Beside each of the two land strips on a relay's ceramic, a pad joins the thin lead from a thyristor's gate to a pin that rises to the control board, which makes 100,000 pads a year. Measured down and sideways from the ceramic's centre, the lead's foot, 1 mm wide, stands 1.9 mm to the side and about 8 to 10 mm down, and the pin's foot covers 0.85 to 2.95 mm to the side and 11.3 to 14.3 mm down. A chip's land ends 5.8 mm down, the strip starts 3.5 mm to the side and the ceramic ends 15.5 mm down; under gel one pad is at mains voltage to the chip's land and to the second pad, which mirrors it, and needs 1.5 mm to each, while both pads need 0.5 mm to their strips, only a few volts away, and 1 mm to the ceramic's edge.

The pad must carry two soldered feet in the little room that the insulation leaves. It is a plain rectangle of 2.25 x 7.2 mm, blanked from 0.3 mm copper foil and brazed to the ceramic.

Its inner edge lies 0.75 mm from the centre line, so the two pads are 1.5 mm apart. Its outer edge, at 3.0 mm, keeps 0.5 mm to the strip, which is enough for a few volts. From top to bottom it runs from 7.3 to 14.5 mm down, which leaves 1.5 mm to the chip's land and 1 mm to the ceramic's edge.

The pin's foot just fits the width. The length sets the two feet more than 1 mm apart, so each has its own solder joint. A rectangle is its own mirror image, so one blank serves both gates.

The part in CadQuery (millimetres):

```python
"""Gate pad. The origin is the middle of its underside, 1.875 to the side of the ceramic's centre and 10.9 down."""

import cadquery as cq

CORNER_R = 0.5  # corners of stamped outlines
CERAMIC, FOIL_T, MARGIN, LAND_GAP, GATE_GAP = (16.8, 31, 0.63), 0.3, 1, 1.5, 0.5
BACKING = (CERAMIC[0] - 2 * MARGIN, CERAMIC[1] - 2 * MARGIN)
CHIP_SEAT = 9.4
LAND_W = BACKING[0] - CHIP_SEAT - LAND_GAP
GATE_PAD = ((BACKING[0] - LAND_GAP) / 2 - LAND_W - GATE_GAP, 7.2)

result = (
    cq.Workplane("XY")
    .rect(*GATE_PAD)
    .extrude(FOIL_T)
    .edges("|Z")
    .fillet(CORNER_R)
)
```
